Cables pass through a drone's folding arm hinge and slide a little each time the arm is folded through 90°. The hinge's aluminium edges would cut them. This part guards the passage.

- Passage: an upright slot with round ends, 24 mm wide and 36 mm high, 13 mm long.
- Its outer end is the hinge's parting side, where the aluminium's edge has a chamfer of 1 mm. Nothing may stand out there.
- Its inner end opens into a round bore of 45 mm, whose centre is 2 mm below the slot's. There is free depth behind.
- Cables: two of 9 mm and one of 6 mm, coming from the inner end at a slant.
- It must not work loose outward when the cables are pulled.
- Outdoor temperatures, some water. 800 a year.

Nylon is slippery and tough against cable jackets. Printing PA12 from powder needs no mould, which suits 800 small pieces a year.

The sleeve follows the slot with 0.2 mm of play all round and a wall of 1.2 mm. That leaves 21.2 × 33.2 mm for the cables. It is 12.7 mm long in the 13 mm passage, so it ends 0.3 mm below the parting side.

At the inner end a flange, 3 mm thick, overlaps the slot by 1.2 mm all round. It stops the liner from being drawn outward. Its top reaches 21.2 mm from the bore's centre, inside the 22.5 mm radius. The flange's mouth is rounded by 2.1 mm, because cables arrive there at a slant. The outer mouth has a radius of 0.84 mm, 70% of the wall. Adhesive in the 0.2 mm gap holds it.

The process sets that gap. Powder printing holds about ±0.3 mm, so with only 0.1 mm of play a sleeve drawn 35.8 mm high could come out at 36.1 mm and jam in the 36 mm slot. With 0.2 mm it is drawn 35.6 mm high, comes out at 35.9 mm at most, and still goes in.

The part in OpenSCAD (millimetres):

```openscad
// Fixed liner.

$fn = 96;

END_WALL = 10;
WAY_W = 24;
WAY_H = 36;
WAY_Z = 2;
// nylon, so that the cables slide on no metal edge
LINER_WALL = 1.2;
LINER_PLAY = 0.2;
LINER_LIP = 1.2;
LINER_BELL = 3;
LINER_SHORT = 0.3;
SPIGOT_H = 3;

length = END_WALL + SPIGOT_H;
liner_end = length - LINER_SHORT;
way_straight = WAY_H - WAY_W;  // between the centres of the round ends
eps = 0.01;

module way_section(grow = 0) {
    hull()
        for (side = [-1, 1])
            translate([0, WAY_Z + side * way_straight / 2])
                circle(r = WAY_W / 2 + grow);
}

// Half of the bore in length section: x from its axis, y along the liner.
module bore_profile() {
    r = WAY_W / 2 - LINER_PLAY - LINER_WALL;
    bell_r = 0.7 * LINER_BELL;
    end_r = 0.7 * LINER_WALL;
    step = 90 / 24;

    polygon(concat(
        [[0, -LINER_BELL - eps], [r + bell_r, -LINER_BELL - eps]],
        [for (a = [0 : step : 90])
            [r + bell_r - bell_r * sin(a), -LINER_BELL + bell_r - bell_r * cos(a)]],
        [for (a = [0 : step : 90])
            [r + end_r - end_r * cos(a), liner_end - end_r + end_r * sin(a)]],
        [[r + end_r, liner_end + eps], [0, liner_end + eps]]
    ));
}

// The way through the liner, with both mouths rounded.
module bore() {
    translate([0, WAY_Z, 0]) {
        for (side = [-1, 1])
            translate([0, side * way_straight / 2, 0])
                rotate_extrude()
                    bore_profile();

        rotate([90, 0, 0])
            linear_extrude(height = way_straight, center = true)
                union() {
                    bore_profile();
                    mirror([1, 0]) bore_profile();
                }
    }
}

rotate([90, 0, 90])
    difference() {
        union() {
            translate([0, 0, -LINER_BELL])
                linear_extrude(height = liner_end + LINER_BELL)
                    way_section(-LINER_PLAY);
            translate([0, 0, -LINER_BELL])
                linear_extrude(height = LINER_BELL)
                    way_section(LINER_LIP);
        }
        bore();
    }
```
